- Outer wall of the cream chamber on a bench separator. It also carries the cover and hides the skim pan below.
- Datum: the top of the machine's neck. Angles run anticlockwise from above, starting at the skim spout.
- Skim pan: 110.9 mm outside, up to 17 mm. Its spout, at 0°, is 27 mm wide and 13 mm high where it passes this wall. The wall must lift off over it, and behind the spout's flange, which is 36 mm wide, reaches up to 26.5 mm and has an inner radius of 56.9 mm.
- Cream pan: 111 mm across, its rim from 17 to 17.8 mm, joined to this wall for good.
- Cream spout: at 43°, 27 mm wide, from 17 to 36 mm, also joined.
- Cover: rests at 49 mm; its hanging edge has a 60.4 mm inner radius. A skirt of 110.9 mm diameter hangs inside.
- Milk contact, hand washed. 1,500 a year.

The parts inside are 110.9 and 111 mm across, so the bore is 111.4 mm. That leaves 0.25 mm a side for the pieces that slide and 0.2 mm for the welded pan. The wall is spun from 0.8 mm stainless 304 and polished.

It runs from 2 mm above the neck, which it must not touch, up to 49 mm. There it turns outward to radius 58.8 mm. This flange stiffens the rim, carries the cover and stays inside the cover's hanging edge.

The skim spout's opening is a slot open at the bottom, 28 mm wide and reaching 15 mm above the neck. The band therefore drops over the spout with 0.5 mm a side and 2 mm above. Its outer radius of 56.5 mm leaves 0.4 mm behind the spout's flange. The cream spout's opening is a closed window, 27.2 mm wide, which fits the trough closely for welding. Its lower corners have a 4 mm radius to follow the trough.

CAD program (CadQuery, mm):

```python
"""Band, placed as in the machine: z = 0 is the bench, the neck's top is at z = 241, and the skim spout is at 141 degrees from +X."""

import cadquery as cq

NECK_TOP = 241
SHEET = 0.8
BAND_R, BAND_LOW, BAND_TOP = 56.5, 243, 290
SPOUT_W = 27
SPOUT_H = 19
SKIM_AT = 141
SKIM_SILL = NECK_TOP
CREAM_AT = 184
CREAM_SILL = 258
SKIM_ROOT, SKIM_H = 51.6, 14  # the skim spout begins inside its pan, and passes under the cream pan

BAND_IN = BAND_R - SHEET
RIM_R = 58.8
BEND = 2.4


def window(at, width, low, top, low_radius=0):
    """The cutter for an opening outward through the band's wall."""
    cutter = (
        cq.Workplane("YZ", origin=(SKIM_ROOT - 0.1, 0, (low + top) / 2))
        .rect(width, top - low)
        .extrude(8)
        .edges("|X and >Z")
        .fillet(1.5)
    )
    if low_radius:
        cutter = cutter.edges("|X and <Z").fillet(low_radius)
    return cutter.rotate((0, 0, 0), (0, 0, 1), at)


band = (
    cq.Workplane("XZ")
    .moveTo(BAND_IN, BAND_LOW)
    .lineTo(BAND_IN, BAND_TOP - BEND)
    .tangentArcPoint((BAND_IN + BEND, BAND_TOP), relative=False)
    .lineTo(RIM_R, BAND_TOP)
    .lineTo(RIM_R, BAND_TOP - SHEET)
    .lineTo(BAND_IN + BEND, BAND_TOP - SHEET)
    .tangentArcPoint((BAND_R, BAND_TOP - BEND), relative=False)
    .lineTo(BAND_R, BAND_LOW)
    .close()
    .revolve(360, (0, 0, 0), (0, 1, 0))
)

cream_window = window(CREAM_AT, SPOUT_W + 0.2, CREAM_SILL - 0.1, CREAM_SILL + SPOUT_H + 1.6, 4)
band_slot = window(SKIM_AT, SPOUT_W + 1, BAND_LOW - 4, SKIM_SILL + SKIM_H + 1)  # the band drops over the skim spout

result = band.cut(cream_window).cut(band_slot)
```
